- Two of these hang each door of a clear hood on its pivots; the hood has three doors.
- Datum: the pivot axis, with the door shut.
- Door skin: 5 mm acrylic, its inner face 7 from the axis. It runs level above the axis from 14 behind it, bends round the axis, then falls forward at 59°. It widens 22 down the slope, and the cheek must end there.
- Pivot pin: 5.8 in diameter.
- A rubber washer, 20 or 24 in diameter, presses on the outer side as a brake. The skin's edge is flush with that side.
- Torque from the brake: up to 0.8 N m on each cheek.
- The door swings 174° upward. The fixed roof's edge is 19 behind the axis.
- Solvent vapour. 1800 a year.

The cheek passes the brake's torque into the door skin, so the joint between them decides its shape. Acrylic cements to the acrylic skin, and a flat piece laser cut from 8 mm sheet needs no tool. The laser leaves stress in the cut edge, which cement and solvent vapour would craze and crack, so the cheek must be annealed before it is cemented: about 3 hours at 80 °C, then slow cooling.

Its upper outline copies the skin's inner face: level 7 mm above the hole, a 7 mm radius, then the 59° slope down to the 22 mm limit. That gives about 43 mm of joint, or 345 mm². The torque puts 800 / 7 = 114 N along it, only 0.3 MPa.

The hole is 6 mm, for free turning on the 5.8 mm pin, with 4 mm of material between it and the skin. The washer bears partly on the cheek and partly on the skin's flush edge.

The back ends 14 mm behind the axis with the skin, and it swings within a radius of 17 mm, inside the roof's edge at 19 mm. The lower rear corner is rounded at 10 mm.

CAD program (OpenSCAD, mm):

```openscad
// Door cheek.

$fn = 96;

PANE = 8;
SKIN = 5;
ROOF_Z = 365;
TOP = ROOF_Z + PANE;
PIVOT_Z = 361;
PIVOT_HOLE = 6;
DOOR_R = TOP - PIVOT_Z;
SLOPE = 59;
DOOR_LIP = 14;
NOTCH = 22;
CORNER_R = 10;
eps = 0.01;

// A point of the door's section, from the pivot: down the slope, and out from it.
function on_slope(along, out) = [
    out * sin(SLOPE) + along * cos(SLOPE),
    out * cos(SLOPE) - along * sin(SLOPE)
];

r = DOOR_R - SKIN;
tip = on_slope(NOTCH, r);

module outline() {
    hull() {
        polygon([[-DOOR_LIP, r], on_slope(0, r), tip]);
        circle(r);
        translate([-DOOR_LIP + CORNER_R, tip[1] + CORNER_R])
            circle(CORNER_R);
    }
}

translate([0, PANE, 0])
    rotate([90, 0, 0])
        difference() {
            linear_extrude(PANE)
                outline();
            translate([0, 0, -eps])
                cylinder(d = PIVOT_HOLE, h = PANE + 2 * eps);
        }
```
